Under the middle of a wide drawer's thin floor we want a support, for the day someone puts all 150 N on one spot. It runs between the drawer's front and rear walls, 310 apart, and touches the floor's underside. There are 22 mm between that underside and the lower edge of the drawer, and nothing may hang lower.

Both walls carry a bolt for a 15 mm cam, drilling distance 34, on the centre line and 9 below the floor. Each also has an 8 mm dowel that enters 18 at the same height: 32 to the right of the centre line at the front wall, 32 to the left at the rear wall, seen from the front.

The buyer locks the cams from below. One per stand, 5,000 a year.

A flat strip of 18 mm MDF fills the space and leaves 4 mm free below it. With 150 N at its middle, a strip 90 wide and 310 long bends 0.7 mm (E = 3000 MPa).

The width also suits the dowels: at 32 from the centre line, their bores keep 9 mm of board to the edge. Because they are staggered from end to end, the strip only fits with its cams facing down; turned over, the dowels miss their bores.

The cam bores are 13.5 deep, which leaves 4.5 under the floor, and meet 8 mm bores from the ends. The strip is cut from white faced board and bored from below on the CNC router; the end holes are made on a jig. It is out of sight, so its edges stay bare.

CAD program (OpenSCAD, mm):

```openscad
// Floor bearer.

$fn = 96;

BOARD = 18;
BOX_INSIDE_D = 310;
BEARER_W = 90;
PITCH = 32;  // System 32
// standard cam connector (Minifix 15) for 18 board, drilling distance 34
CAM_D = 15;
CAM_H = 13.5;
CAM_EDGE = 34;
BOLT_BORE = 8;
DOWEL_D = 8;
DOWEL_L = 30;
DOWEL_IN_FACE = 12;

CAM_Y = BOX_INSIDE_D / 2 - CAM_EDGE;
eps = 0.01;

// bore into the front end, at x along it
module end_bore(x, d, depth) {
    translate([x, -BOX_INSIDE_D / 2 - eps, 0])
        rotate([-90, 0, 0])
            cylinder(d = d, h = depth + eps);
}

difference() {
    cube([BEARER_W, BOX_INSIDE_D, BOARD], center = true);

    // front and rear
    for (a = [0, 180]) rotate([0, 0, a]) {
        // cams, open at the underside
        translate([0, -CAM_Y, -BOARD / 2 - eps])
            cylinder(d = CAM_D, h = CAM_H + eps);

        // bolts
        end_bore(0, BOLT_BORE, CAM_EDGE);

        // staggered: the bearer only fits cams down
        // the dowel seats here, which sets how far it stands out
        end_bore(PITCH, DOWEL_D, DOWEL_L - DOWEL_IN_FACE);
    }
}
```
